The user starts a fan's sweep by pushing this piece down and stops it by pulling it up 8 mm, against a click of 5 to 10 N. It sits on a plastic stem, 7.0 mm across, tapering to 6.9 at its end, with a flat 3 mm from the axis along the last 6.5 mm and a core hole for a 2.9 mm tapping screw. Opposite the flat, 2.35 mm off the axis, the stem's end has a small gate mark. With the stem down, its end lies 24 mm below the outside of the motor cover, which has a 12 mm hole round the axis; within 9 mm of the axis the cover rises to 26.4 mm above the stem's end. While the fan sweeps, the stem turns at up to 26 rpm, and fingers may hold it against 0.19 N m. Indoor use, 200,000 pieces a year.

Because it turns in use, the knob is round, with no pointer to suggest a setting. The head is 18 mm across and 9 mm high, enough for two fingers to pull 10 N. Its lower edge stays about 4.6 mm above the highest part of the cover when it is down.

The stem ends deep inside, so a shank reaches down to it. It tapers from 11 to 10 mm and clears the 12 mm hole by at least 0.5 mm all round. Its socket takes the last 6 mm of the stem, flat included; the flat carries the 0.19 N m, so that the screw only has to hold against the pull. The screw goes down a well from the top and seats on a 2 mm floor. A shallow recess clears the stem's gate mark.

ABS gives a clean surface and is stiff enough. The mould parts at the edge of the head, and a long pin in the cavity forms the screw's well. The head is hollow underneath, with walls of about 2 mm.

The part in OpenSCAD (millimetres):

```openscad
// Sweep knob. z runs up the stem's axis; the stem's end lies at z = 30.

$fn = 96;
eps = 0.01;

CLEAR = 3.2;  // for a 2.9 screw
STEM_D = 7.4;
STEM_TOP = 30;
STEM_FLAT = 2.95;
KNOB_D = 18;
KNOB_TOP = 70;

KNOB_LOW = STEM_TOP - 6;
KNOB_HOLE = 12;
STEM_GATE = [-2.35, 0];

r = KNOB_D / 2;
seat = STEM_TOP + 2;
rounding = 2;

// A section (r, z), revolved about z.
module turned(corners) {
    rotate_extrude() polygon(corners);
}

// A round boss or hole, d across at z0, that narrows by its draft toward z1.
// It starts eps before z0, to overlap what it joins or opens.
module peg(d, z0, z1, draft = 0.65) {
    start = z0 - eps * sign(z1 - z0);
    turned([
        [0, start],
        [d / 2, start],
        [d / 2, z0],
        [d / 2 - abs(z1 - z0) * tan(draft), z1],
        [0, z1]
    ]);
}

// fits the stem and its flat
module socket() {
    flat = STEM_FLAT + 0.1;
    flat_low = flat + (STEM_TOP - KNOB_LOW) * tan(0.65);
    difference() {
        peg(STEM_D - 0.15, KNOB_LOW, STEM_TOP);
        rotate([90, 0, 0])
            linear_extrude(STEM_D, center = true)
                polygon([
                    [flat, STEM_TOP],
                    [flat, STEM_TOP + 1],
                    [STEM_D, STEM_TOP + 1],
                    [STEM_D, KNOB_LOW - 1],
                    [flat_low, KNOB_LOW - 1],
                    [flat_low, KNOB_LOW]
                ]);
    }
}

// The hollow cap, its top edge rounded into the sloping side.
module cap() {
    slope = atan(0.3 / 9);
    arc_x = r - 0.3 - rounding * tan((90 - slope) / 2);
    steps = 24;
    turned(concat(
        [[0, KNOB_TOP]],
        [for (i = [0 : steps])
            let (a = 90 - (90 - slope) * i / steps)
            [arc_x + rounding * cos(a), KNOB_TOP - rounding + rounding * sin(a)]],
        [
            [r, KNOB_TOP - 9],
            [r - 1.8, KNOB_TOP - 9],
            [r - 2, KNOB_TOP - 2],
            [0, KNOB_TOP - 2]
        ]
    ));
}

module knob() {
    difference() {
        union() {
            cap();
            peg(KNOB_HOLE - 1, KNOB_TOP - 2, KNOB_LOW);
        }
        socket();
        translate(STEM_GATE) peg(2.2, STEM_TOP, STEM_TOP + 0.3);  // clears the mark of the stem's gate
        peg(7.2, KNOB_TOP, seat);  // for its screw
        peg(CLEAR, STEM_TOP, seat + eps, draft = 0);
    }
}

knob();
```
